- A spring pushes this pin through one mast tube into a hole in the next, to hold a raised stage. A knob pulls it out.
- Datum: the outer tube's surface at the lock, outward positive.
- Housing bore: 7 mm up to +4.5, 6.2 mm up to +10, then 4 mm up to its outer face at +12.
- Spring: 5.8 mm outside, 0.5 mm wire, fitted from +2 to +10.
- Inner tube: surface at −3, 2.2 mm thick there, hole 6.5 mm. A further stage slides inside it, so nothing may enter its bore.
- Knob: M3 thread, 7 mm high, rests on the housing's outer face; the thread starts 1.5 mm in.
- Load across the pin: 76 N. Rain, grit, frequent use.
- 520 needed each year.

The inner tube leaves 2.2 mm for engagement, and the pin must not come through. The nose is therefore 1.9 mm long, and a 6.9 mm shoulder with broken edges lands on the hole's rim and stops it. The tip stays about 0.2 mm short of the bore.

The nose is 5 mm across in a 6.5 mm hole, so it drops in easily. 76 N gives 4 MPa in shear and 8 MPa of bearing pressure, so wear and rust matter more than strength. That points to 303 stainless, which turns freely from bar, passivated afterwards.

The shoulder runs from −3 to +2, guided by the 7 mm bore, and the spring pushes on its back. Pulled out, it meets the housing's step after 2.5 mm, which clears the nose from the hole by 0.6 mm.

A 3.9 mm stem passes through the spring and the outer bore, and ends in 5 mm of M3 thread for the knob.

CAD program (CadQuery, mm):

```python
"""Lock pin."""

import cadquery as cq

TUBES = tuple((d, 1.2) for d in (69, 63, 57, 51, 45, 40, 35, 30, 25))  # diameter, wall
LOCK_NOSE_L = 1.9
LOCK_NOSE = (TUBES[1][0] - TUBES[0][0]) / 2 - LOCK_NOSE_L  # the pin's shoulder lands on the next tube, so its nose never stands in that tube's bore; a 1 mm rib on each tube thickens its wall here to 2.2
LOCK_H = 12
LOCK_COLLAR_TOP = 2

edge = 0.3
shoulder = LOCK_NOSE + LOCK_NOSE_L
lead = (3.9 - 3) / 4  # half of the step between the stem and its thin end

outside = [
    # nose
    (5 / 2 - edge, LOCK_NOSE),
    (5 / 2, LOCK_NOSE + edge),
    (5 / 2, shoulder),
    # collar
    (6.9 / 2 - edge, shoulder),
    (6.9 / 2, shoulder + edge),
    (6.9 / 2, LOCK_COLLAR_TOP - edge),
    (6.9 / 2 - edge, LOCK_COLLAR_TOP),
    # stem
    (3.9 / 2, LOCK_COLLAR_TOP),
    (3.9 / 2, LOCK_H - lead),
    (3.9 / 2 - lead, LOCK_H),
    # thin end
    (3 / 2, LOCK_H),
    (3 / 2, LOCK_H + 6 - edge),
    (3 / 2 - edge, LOCK_H + 6),
]

result = (
    cq.Workplane("XZ")
    .polyline([(0, LOCK_NOSE), *outside, (0, LOCK_H + 6)])
    .close()
    .revolve(360, (0, 0, 0), (0, 1, 0))
)
```
